The far end of a linear axis needs a closure that hides the screw's tail bearing and can take knocks in handling, but carries no load; 400 are made a year, for indoor use. From the bed's end face (x=0), centreline and sole (z=0), the bed offers M4 threads at y=±80.5, z=52 and y=±78.5, z=10; the bearing's housing reaches in to x=14, 98 wide and up to z=86.5, and the screw to x=15 at z=50.5. A cover, 139 wide, with its lips at z=77 and its top at z=91.5, enters by 5.5 mm, and nuts 5.5 across slide in slots in the bed's sides at z=37.5 and must be able to run on about 10 mm past its end. The bed is 170 wide and 60 high; its sides are upright from z=12 to 53 and draw in below to 161.4 at the sole, and a band 0.5 deep runs along each from z=18.5 to 31.5. The closure carries on these sides and their band.

This is a hollow shape with bosses, recesses and a round edge, and it carries nothing. Milling it would mean cutting both sides of a block almost to a shell, so it is moulded in ABS with 3 mm walls.

Everything draws along x, which keeps the mould to two halves without slides. The outer sides have 1 degree of draft and the ribs 0.6. At 29 mm deep the cap leaves about 11 mm beyond the screw's end.

The rim is cut back above the cover's lips, so that the cover's end slips in with 0.2 mm of play lengthwise, and a shelf on each side lies just under the lips. Notches 10 mm deep continue the nut slots. The four screw heads sit in recesses 10 and 12 mm from the rim, with cups behind them that keep the wall thin where they cut into the shell.

CAD program (build123d, mm):

```python
"""End cap. A moulded shell, pulled along x; its rim lies on x = 0."""

import math
from build123d import *

BASE_W = 170
SIDE_Y = BASE_W / 2
SOLE_Y = 80.7
RELIEF = 1
SIDE_Z0 = 12
BAND_Z0, BAND_Z1, BAND_DEEP = 18.5, 31.5, 0.5
SLOT_Z = 37.5
SLOT_DEEP = 5.5
UPPER_END_SCREW, LOWER_END_SCREW = (80.5, 52), (78.5, 10)
END_SCREWS = [(s * y, z) for y, z in (UPPER_END_SCREW, LOWER_END_SCREW) for s in (-1, 1)]
TOP_Z = 91.5
COVER_LAP = 5.5  # into the end cap
LIP_Z = 77
END_TOP_Y, END_SHOULDER, END_SIDE_Z = 45.5, (69, 85.7), 54
END_FOOT_R = 3
CAP_DEEP, CAP_CROWN_R, CAP_CROWN_Z, CAP_EDGE_R = 29, 480, 56, 9
CAP_WALL, CAP_DRAFT, CAP_RIB_T, CAP_RIB_DRAFT, CAP_ROOT_R = 3, 1, 1.5, 0.6, 0.8
CAP_KNEE_R = 10  # the shoulders take it too, so that the round edge runs on round them
CAP_SINK_D = 9.2  # its screws' recesses leave a head's width of flat between their round corners
CAP_UPPER_SEAT = 10
CAP_LOWER_SEAT = 12  # ends where the round edge begins
CAP_SEATS = {UPPER_END_SCREW: CAP_UPPER_SEAT, LOWER_END_SCREW: CAP_LOWER_SEAT}
CAP_BOSS_D, CAP_HOLE_D, CAP_CORNER_R = 7.6, 4.8, 1
CAP_CUP_R, CAP_CUP_TILT = 1, 45  # the lower cups lean down into the feet
CAP_BAND_RAMP = (0.6, 1.2)  # deep and wide: the wall thins gently into the band
CAP_NOTCH_L, CAP_NOTCH_W = 10, 5.9  # lets the nuts into the slots
CAP_SHELF_Y, CAP_PLAY = 52, 0.2  # under the cover's lips
LOW = (Align.CENTER, Align.CENTER, Align.MIN)
SIDES = (-1, 1)
AHEAD = (1, 0, 0)


def both_halves(half):
    """The whole outline from its +y half."""
    return [*half, *[(-y, z) for y, z in reversed(half)]]


def vertices_at(sketch, *points):
    """The corners of a symmetric sketch at these points of its +y half, on both sides."""
    return [v for v in sketch.vertices() if any(math.dist((abs(v.X), v.Y), p) < 0.01 for p in points)]


def end_corners(side_y):
    return [(SOLE_Y, RELIEF), (side_y, SIDE_Z0), (side_y, END_SIDE_Z), END_SHOULDER, (END_TOP_Y, TOP_Z)]


def cap_outline(inset=0, foot_r=0):
    """The cap's rim, that far under its skin."""
    foot, *knees = end_corners(SIDE_Y)
    with BuildSketch() as outline:
        Polygon(*both_halves([foot, *knees]), align=None)
        fillet(vertices_at(outline, *knees), CAP_KNEE_R)
        if foot_r:
            fillet(vertices_at(outline, foot), foot_r)
        if inset:
            offset(amount=-inset, kind=Kind.INTERSECTION)
    return outline.sketch


def cap_mouth():
    """The opening in the rim, with the screws' bosses on its sides"""
    with BuildSketch() as mouth:
        add(cap_outline(CAP_WALL))
        with Locations(*END_SCREWS):
            Circle(CAP_BOSS_D / 2, mode=Mode.SUBTRACT)
        offset(amount=-CAP_CORNER_R)  # in and out again, which rounds every corner
        offset(amount=CAP_CORNER_R)
    return mouth.sketch


def cap_prism(outline):
    """Drafted sides that stand on this outline."""
    with BuildPart() as prism:
        extrude(Plane.YZ * outline, amount=CAP_DEEP + 1, dir=AHEAD)
        draft(prism.faces().sort_by(Axis.X)[1:-1], Plane.YZ, CAP_DRAFT)
    return prism.part


def cap_body(inset):
    """The cap as a solid, that far under its skin: drafted sides, a crowned back and a round edge."""
    with BuildPart() as body:
        add(cap_prism(cap_outline(inset)))
        with Locations(Location((CAP_DEEP - CAP_CROWN_R, 0, CAP_CROWN_Z), (0, 0, 180))):
            Sphere(CAP_CROWN_R - inset, mode=Mode.INTERSECT)
        fillet(body.faces().filter_by(GeomType.SPHERE)[0].edges(), CAP_EDGE_R - inset)
    return body.part


def cap_recess(wide, floor_r):
    """A screw's recess, or the cup round it: it stands on z = 0 and is drawn out along x."""
    with BuildPart() as recess:
        with BuildSketch():
            SlotCenterPoint((CAP_SINK_D / 2, 0), (CAP_SINK_D, 0), wide)
        extrude(amount=CAP_DEEP)
        draft(recess.faces().sort_by(Axis.Z)[1:-1], Plane.XY, -CAP_DRAFT)
        fillet(recess.edges().group_by(Axis.Z)[0], floor_r)
    return recess.part


def cap_places(x, y, z, tilt=0):
    """A place each side of the cap, with z along the pull, and x outward and so many degrees down."""
    return [Plane(origin=(x, s * y, z), x_dir=(0, s, 0), z_dir=AHEAD).location * Rot(0, 0, -s * tilt) for s in SIDES]


def cap_solid():
    """The cap's outside, with the band and the screws' recesses."""
    with BuildPart() as band:  # the base's band runs on round the cap
        with Locations((CAP_DEEP, 0, BAND_Z0)):
            Box(2 * CAP_DEEP, 2 * BASE_W, BAND_Z1 - BAND_Z0, align=LOW)
        add(cap_body(BAND_DEEP), mode=Mode.SUBTRACT)
        for end in (0, -1):
            step = band.faces().sort_by(Axis.Z)[end]
            chamfer([e for e in step.edges() if CAP_PLAY < e.center().X < CAP_DEEP and abs(e.center().Y) < SIDE_Y], *CAP_BAND_RAMP, reference=step)
    with BuildPart() as solid:
        add(cap_body(0))
        add(cap_prism(cap_outline(foot_r=END_FOOT_R)), mode=Mode.INTERSECT)
        add(band.part, mode=Mode.SUBTRACT)
        with Locations(*[place for at, seat in CAP_SEATS.items() for place in cap_places(seat, *at)]):
            add(cap_recess(CAP_SINK_D, CAP_ROOT_R), mode=Mode.SUBTRACT)
    return solid.part


def cap_hollow():
    """All that is open toward the base: the room, the cover's rebate, the notches and the screw holes."""
    with BuildPart() as rebate:
        with BuildSketch(Plane.YZ):
            with Locations((0, LIP_Z - 2 * CAP_PLAY)):
                Rectangle(BASE_W, CAP_DEEP, align=(Align.CENTER, Align.MIN))
        extrude(amount=COVER_LAP + CAP_PLAY, taper=CAP_DRAFT)
        fillet(rebate.edges().group_by(Axis.X)[-1].sort_by(Axis.Z)[0], CAP_ROOT_R)
    with BuildPart() as notches:
        with BuildSketch(Plane.YZ):
            with Locations(*[(s * SIDE_Y, SLOT_Z) for s in SIDES]):
                Rectangle(2 * SLOT_DEEP, CAP_NOTCH_W)
        extrude(amount=CAP_NOTCH_L, taper=CAP_DRAFT)
        fillet(notches.edges().group_by(Axis.X)[-1].filter_by(Axis.Y), CAP_ROOT_R)
    with BuildPart() as hollow:
        add(cap_body(CAP_WALL))
        add(cap_prism(cap_mouth()), mode=Mode.INTERSECT)
        with BuildSketch(Plane.YZ):  # shelves
            with Locations(*[(s * (CAP_SHELF_Y + SIDE_Y) / 2, LIP_Z - CAP_PLAY - CAP_RIB_T / 2) for s in SIDES]):
                Rectangle(SIDE_Y - CAP_SHELF_Y, CAP_RIB_T)
        extrude(amount=CAP_DEEP, taper=-CAP_RIB_DRAFT, mode=Mode.SUBTRACT)
        fillet([e for e in hollow.edges(Select.NEW) if e.center().X > CAP_PLAY], CAP_ROOT_R)
        with Locations(*cap_places(CAP_UPPER_SEAT - CAP_RIB_T, *UPPER_END_SCREW),  # cups behind the recesses
                       *cap_places(CAP_LOWER_SEAT - CAP_RIB_T, *LOWER_END_SCREW, CAP_CUP_TILT)):
            add(cap_recess(CAP_SINK_D + 2 * CAP_RIB_T, CAP_CUP_R), mode=Mode.SUBTRACT)
        fillet(hollow.edges(Select.NEW), CAP_ROOT_R)
        add([rebate.part, notches.part])
        for at, seat in CAP_SEATS.items():
            with Locations(*cap_places(0, *at)):
                Cone(CAP_HOLE_D / 2 + seat * math.tan(math.radians(CAP_RIB_DRAFT)), CAP_HOLE_D / 2, seat, align=LOW)
    return hollow.part


with BuildPart() as cap:
    add(cap_solid())
    add(cap_hollow(), mode=Mode.SUBTRACT)

result = cap.part
```
